We need a carrier for a drone's electronics, under its canopy. Datum: aircraft centre, nose toward −y.

- It rests on ten columns for 2.9 mm tapping screws: (0, ±50), (±43.3, ±25), (±27, −141), (±27, 111).
- The flight controller stands on four M3 mounts at (±30, ±23).
- Taped on top: a 54 mm compass receiver centred at (0, −124), away from the main leads; a 36 × 50 power unit at (−24, 73); a 34 × 22 hub at (22, 59); a 38 × 22 radio at (23, 86).
- Leads come up from below at (±21, ±39), (−17, 37), (−11, 37), (±53, 0) and (−53, −9).
- Arm bolts with 7 mm heads are drawn up at (±49, ±85).
- Room: x ±66 for y −125 to 125, narrowing to x ±37 ahead, as far as y −157.

The equipment weighs about 140 g. Range −20 to 50 °C. Nothing may disturb the compass. 1,500 a year.

The compass rules out steel, and the boards and leads that it carries call for an insulator. I use 2 mm phenolic laminate. Every feature goes straight through, so a router cuts the plate from sheet in one set-up.

The main part is 124 × 234 mm. A tongue 64 mm wide runs forward to y −151, level with the front of the compass receiver, and leaves 5 mm on each side of it. The inside corners where it joins have a 7 mm radius, so there is no sharp notch at its root.

Four slots 10 mm wide let the leads through: two are 56 mm long at y ±39, two are 30 mm long at x ±53. Four 10 mm holes pass the 7 mm bolt heads, so those bolts come out with the plate in place. All fourteen screw holes are 3.4 mm, which suits both the tapping screws and the M3 mounts. Ten supports spread along the plate carry the 140 g, so it needs no ribs.

The model, in OpenSCAD:

```openscad
// Controller plate.

$fn = 96;

ARM_ANGLES = [240, 300, 0, 60, 120, 180];  // directions of the drone's six arms, in degrees from +x
CLEAR_M3 = 3.4;
ROOT_BOLT_R = 98;
COLUMN_R = 50;
POSTS = [for (x = [-27, 27], y = [-141, 111]) [x, y]];  // hold the ends of the controller plate
PLATE_W = 124;
PLATE_L = 234;
PLATE_T = 2;
// a tongue carries the compass away from the main leads
PLATE_NOSE_W = 64;
PLATE_NOSE_END = -151;
PLATE_NOSE_CORNER = 7;
CONTROLLER_HOLES = [for (x = [-30, 30], y = [-23, 23]) [x, y]];
eps = 0.1;

// The point r along the direction `angle`.
function polar(angle, r) = [r * cos(angle), r * sin(angle)];

BETWEEN_ARMS = [for (a = ARM_ANGLES) a + 30];
COLUMNS = [for (a = BETWEEN_ARMS) polar(a, COLUMN_R)];
PLATE_SCREWS = concat(COLUMNS, POSTS);
PLATE_WINDOWS = [[[0, -39], 56, 0], [[0, 39], 56, 0], [[-53, 0], 30, 90], [[53, 0], 30, 90]];  // middle, length, turn
PLATE_WINDOW_W = 10;
PLATE_CORNER = 18;
PLATE_BOLT_WAYS = [for (a = ARM_ANGLES) if (a % 180 != 0) polar(a, ROOT_BOLT_R)];  // an arm's bolt is drawn out through these

module rounded_rectangle(w, l, r) {
    offset(r = r)
        square([w - 2 * r, l - 2 * r], center = true);
}

module slot(length, w) {
    hull()
        for (side = [-1, 1])
            translate([side * (length - w) / 2, 0])
                circle(d = w);
}

module plate_outline() {
    // round the inner corners where the nose meets the plate
    offset(r = -PLATE_NOSE_CORNER)
        offset(delta = PLATE_NOSE_CORNER) {
            rounded_rectangle(PLATE_W, PLATE_L, PLATE_CORNER);
            translate([0, PLATE_NOSE_END / 2])
                rounded_rectangle(PLATE_NOSE_W, -PLATE_NOSE_END, PLATE_NOSE_CORNER);
        }
}

module plate() {
    difference() {
        linear_extrude(PLATE_T)
            plate_outline();

        translate([0, 0, -eps])
            linear_extrude(PLATE_T + 2 * eps) {
                for (window = PLATE_WINDOWS)
                    translate(window[0])
                        rotate(window[2])
                            slot(window[1], PLATE_WINDOW_W);
                for (p = concat(PLATE_SCREWS, CONTROLLER_HOLES))
                    translate(p)
                        circle(d = CLEAR_M3);
                for (p = PLATE_BOLT_WAYS)
                    translate(p)
                        circle(d = PLATE_WINDOW_W);
            }
    }
}

plate();
```
